Under a battery's metal lid, one part must keep the lid apart from the live metal below, hold two electrode stacks 6 mm down, keep them off a 12 mm vent hole at the centre while gas passes, and break the jet from a 3 mm fill hole at x = -58 mm, whose rubber plug reaches 1.9 mm below the lid. Terminal stems 12 mm across pass through at x = ±35 mm, in lid holes with recesses 15.5 mm across and 0.8 mm deep, and are welded from below to plates 39 x 28 x 2 mm centred at x = ±33.5 mm; round each stem the lid has four pits, 2.1 mm at the mouth, 2.2 mm inside and 0.7 mm deep, at ±12.5 and ±9.5 mm. The case's bore is 128.8 x 34.8 mm, a film must pass down both long sides, electrolyte wets everything, and a million are made a year.

One moulding does all these jobs. Polypropylene stands the electrolyte, and walls of 1 mm with 1° of draft suit a straight-pull mould.

The plate is 125 x 30.5 mm, which leaves about 2 mm a side for the film. Round each stem a rim 0.7 mm high reaches into the lid's recess, so that little of the hole's bare edge faces the stem. Its 12.5 mm bore widens downwards, away from the heat of the weld.

At the centre a hollow tray, 26 mm long, reaches 6 mm down to the stacks. Three slots in its floor and four windows in each end wall pass gas even when the stacks press against the floor. Four hollow feet hold the stacks' corners.

A cup 3.5 mm deep sits under the fill hole. Its floor stops the jet, and two side windows spread the liquid. Eight pegs, moulded straight, 2 mm across and 0.8 mm high, are staked into the lid's pits and lock there; the program draws them as staked, so the mould must not copy their flare.

CAD program (CadQuery, mm):

```python
"""Insulator."""

import math

import cadquery as cq

PITCH = 70
PLAY = 0.1
FILL_X = -58
PLATE_L, PLATE_W, PLATE_T, PLATE_R, DEPTH, DRAFT = 125, 30.5, 1, 1.5, 6, 1
RIM_D, RIM_BORE, RIM_H = 15.2, 12.5, 0.7
WELD_RELIEF_D = 15
PEG_D = 2
PEG_GRID = (25, 19, 2, 2)
STAKE_D, STAKE_H = 2.2, 0.7  # the pegs as staked, filling pits that widen inward; moulded straight, PEG_D across and 0.8 high
TRAY_L, WELL_R = 26, 1.25
SLOT_W, SLOT_L, SLOT_PITCH, SLOTS = 2, 22, 7, 3
WINDOW_W, WINDOW_PITCH, WINDOWS = 4.5, 6.5, 4
FOOT_L, FOOT_W = 6, 4.5
CUP_D, CUP_H, CUP_WINDOW = 8.5, 3.5, 4
POSTS = [(-PITCH / 2, 0), (PITCH / 2, 0)]  # negative, positive


def rounded(length, width, radius):
    return cq.Sketch().rect(length, width).vertices().fillet(radius)


def staked_pegs():
    peg = cq.Solid.makeCone((PEG_D + PLAY) / 2, STAKE_D / 2, STAKE_H)
    group = cq.Workplane().rarray(*PEG_GRID).eachpoint(lambda loc: peg.moved(loc))
    pegs = cq.Workplane()
    for x, y in POSTS:
        pegs = pegs.add(group.translate((x, y, 0)))
    return pegs


def wells(inset=0):
    """Vent tray, corner feet and fill cup under the insulator; set in by a wall, their hollows."""
    tray = rounded(TRAY_L - 2 * inset, PLATE_W - 2 * inset, PLATE_R - inset)
    foot = rounded(FOOT_L - 2 * inset, FOOT_W - 2 * inset, PLATE_R - inset)
    return (
        cq.Workplane()
        .placeSketch(tray)
        .extrude(inset - DEPTH, taper=DRAFT)
        .rarray(PLATE_L - FOOT_L, PLATE_W - FOOT_W, 2, 2)
        .placeSketch(foot)
        .extrude(inset - DEPTH, taper=DRAFT)
        .edges("<Z")
        .fillet(WELL_R - inset)
        .moveTo(FILL_X, 0)
        .circle(CUP_D / 2 - inset)
        .extrude(inset - CUP_H, taper=DRAFT)
    )


# ways for gas and electrolyte, drawn at their wide lower end
flare = 2 * DEPTH * math.tan(math.radians(DRAFT))
ways = (
    cq.Workplane(origin=(0, 0, -PLATE_T - DEPTH))
    .rarray(SLOT_PITCH, 1, SLOTS, 1)
    .rect(SLOT_W + flare, SLOT_L + flare)
    .extrude(DEPTH, taper=DRAFT)
    .rarray(TRAY_L - PLATE_T, WINDOW_PITCH, 2, WINDOWS)
    .rect(2 * PLATE_T + flare, WINDOW_W + flare)
    .extrude(DEPTH, taper=DRAFT)
    .center(FILL_X, 0)
    .rarray(1, CUP_D, 1, 2)
    .rect(CUP_WINDOW + flare, CUP_WINDOW + flare)
    .extrude(DEPTH, taper=DRAFT)
)

relief = cq.Solid.makeCone(
    WELD_RELIEF_D / 2, RIM_BORE / 2, PLATE_T, pnt=cq.Vector(0, 0, -PLATE_T)
)
reliefs = cq.Workplane().pushPoints(POSTS).eachpoint(lambda loc: relief.moved(loc))
rims = (
    cq.Workplane()
    .pushPoints(POSTS)
    .circle(RIM_D / 2)
    .circle(RIM_BORE / 2)
    .extrude(RIM_H)
)

plate = (
    cq.Workplane()
    .placeSketch(rounded(PLATE_L, PLATE_W, PLATE_R))
    .extrude(-PLATE_T, taper=DRAFT)
    .union(wells())
    .cut(wells(PLATE_T))
    .cut(ways)
    .cut(reliefs)
    .union(rims)
    .union(staked_pegs())
)

result = plate
```
